The carrying handle of a kettle is a steel strap with a two-part grip round it. This is the upper part, under the palm.

Measure from the centre of the strap's arc. The strap is 15 mm wide and lies between radii of 117 and 118.5 mm. The lower part's upper face is at 117 mm; it spans 34° to each side of the grip's middle and is 20 to 23 mm wide. Two thread-cutting screws, 3 x 12 mm, come up through it and the strap, 56.5 mm to each side of the middle and parallel to the middle radius. Their heads seat 98.3 mm above the arc's centre. They must clamp the strap so that the grip can't rattle.

Lifting presses on the lower part, so this one takes the screws' pull and the hand's squeeze. It meets steam and is held bare-handed. 200,000 a year.

Bare hands and steam call for a stiff, heat-proof insulator, so I use black phenolic, compression-moulded. The plunger forms the crown, and the mould parts along the widest edge. Below that edge the sides taper inward, so the part releases.

It follows the strap's arc over the same 68° as the lower part. It is 23 to 26 mm wide, slightly wider than its partner, with a crown 6 to 11 mm above the strap's underside and rounded ends.

A channel 15.4 mm wide houses the strap. The channel's roof is at 118.5 mm and the faces beside it are at 117.2 mm, so the two parts stay 0.2 mm apart. The screws therefore clamp the strap, not plastic on plastic.

The pilot holes taper from about 2.7 to 2.5 mm, for draft. The screws cut about 6 mm of thread in them, twice their diameter. Phenolic is brittle, so there are no snaps.

The part in FreeCAD (millimetres):

```python
"""Grip top."""

import FreeCAD as App
import Part
from FreeCAD import Vector

STRAP_T = 1.5
STRAP_W = 15
ARCH_R = 117
GRIP_SPAN = 68
GRIP_SIDE, GRIP_CORNER = 5.5, 5
GRIP_TOP = [(25, 6.5), (25.5, 9.2), (26, 9.6), (26, 9.7), (26, 9.9), (26, 10.2), (26, 10.5), (26, 10.6), (25.5, 10.4), (25, 10), (24, 9.1), (23, 6.3)]  # width, height
GRIP_NIP = 0.2  # the halves stay so far apart, and clamp the strap between them
SCREW_X, SCREW_Z = 56.5, 98.3  # seats of two screws in the belly's end bosses; they cut their threads in the solid of the top
SCREW_L = 12
SCREW_PILOT = 2.6
SCREW_SEATS = [Vector(side * SCREW_X, 0, SCREW_Z) for side in (-1, 1)]


def across_grip(k):
    """The plane of the grip's k-th section: x across, y away from the arch's centre."""
    angle = GRIP_SPAN * (k / (len(GRIP_TOP) - 1) - 0.5)
    upright = App.Rotation(Vector(1, 1, 1), 120)  # x to Y, y to Z
    return App.Placement(Vector(), App.Rotation(Vector(0, 1, 0), angle) * upright)


def arch_disc(radius, width):
    """A disc about the arch's axis, centred on the grip's width."""
    disc = Part.makeCylinder(radius, width, Vector(0, 0, -width / 2))
    return disc.rotated(Vector(), Vector(1, 0, 0), 90)


edge = ARCH_R + GRIP_SIDE
sections = []
for k, (width, height) in enumerate(GRIP_TOP):
    w = width / 2
    plane = across_grip(k)
    corners = [(-w, edge), (0.6 - w, ARCH_R - 1), (w - 0.6, ARCH_R - 1), (w, edge)]
    points = [plane.multVec(Vector(x, y, 0)) for x, y in corners]
    crown = plane.multVec(Vector(0, ARCH_R + height, 0))
    arc = Part.Arc(points[-1], crown, points[0]).toShape()
    sections.append(Part.Wire(Part.makePolygon(points).Edges + [arc]))

top = Part.makeLoft(sections, True, False, False, 8)
top = top.makeFillet(GRIP_CORNER, [e for e in top.Edges if e.Length < 10])  # upright corners of both ends
top = top.cut(arch_disc(ARCH_R + GRIP_NIP, 2 * STRAP_W))
top = top.cut(arch_disc(ARCH_R + STRAP_T, STRAP_W + 0.4))  # channel for the strap
for seat in SCREW_SEATS:
    top = top.cut(Part.makeCone(SCREW_PILOT / 2 + 0.1, SCREW_PILOT / 2 - 0.05, SCREW_L + 0.6, seat))

result = top
Part.show(result)
```
